- Shows a robot's status light all round its wrist, without single bright dots.
- Datum: end face of the metal ring on the arm's side, z toward the tool.
- That ring is 88 mm across and has a collar, 84.8 mm across and 1.5 mm high, on its face.
- Opposite it, at z = 6, is the flat face of the tool flange, also 88 mm across. Both faces are fixed once the tool flange is screwed on.
- A foam gasket lies on each face, 85 to 88 mm across and 0.8 thick; it seals when squeezed to about 0.55.
- LED strip inside: surface 83.2 mm across, z = 0 to 5.
- It gets knocked by hands and workpieces. 0 to 45 °C, IP54.
- One for each arm, 500 a year.

Knocks rule out acrylic, which cracks, so I mould the ring in polycarbonate with a diffusing filler. The light source is only about 1 mm behind it, too near for a clear ring.

The wall is 2.8 to 2.9 mm thick, which gives the filler some depth to spread the light. At 91 mm across, the ring stands 1.5 mm out from its neighbours, so it is also seen at a slant along the arm.

It is 4.9 mm high. In the 6 mm gap that leaves 0.55 mm for each gasket, the squeeze at which they seal, and no screw has to go through the plastic. The 85 mm bore sits on the collar with 0.1 mm of play a side and centres the ring.

Bore and outside both taper by a tenth or two, so that the ring leaves its mould. Both outer edges have a 0.8 mm chamfer. Left sharp, the one on the tool's side would stand 1.5 mm out where it knocks against hands. The mould's parting line lies at the foot of this chamfer, where the ring is widest; the face left, 89.4 mm across, still covers the gasket.

CAD program (CadQuery, mm):

```python
"""Light ring. The brief's datum, z = 0, is at z = 67 (LIGHT_Z) here."""

import math
import cadquery as cq

LIGHT_D = 91
LIGHT_Z = 67
BARREL_Z = 73
LIGHT_BORE = 85
GASKET_GAP = 0.55


def chamfered(profile):
    """The corners of a closed profile; a third number chamfers that corner."""
    points = []
    for before, corner, after in zip([profile[-1], *profile], profile, [*profile[1:], profile[0]]):
        if len(corner) == 2:
            points.append(corner)
            continue
        for other in (before, after):
            share = corner[2] / math.dist(corner[:2], other[:2])
            points.append(tuple(c + (o - c) * share for c, o in zip(corner[:2], other)))
    return points


LIGHT_INSIDE = [(LIGHT_BORE / 2, LIGHT_Z + GASKET_GAP), (LIGHT_BORE / 2 + 0.1, BARREL_Z - GASKET_GAP)]


def make_light_ring():
    (_, low), (_, high) = LIGHT_INSIDE
    profile = [*LIGHT_INSIDE, (LIGHT_D / 2, high, 0.8), (LIGHT_D / 2 - 0.2, low, 0.8)]
    return cq.Workplane("XZ").polyline(chamfered(profile)).close().revolve(360, (0, 0, 0), (0, 1, 0))


result = make_light_ring()
```
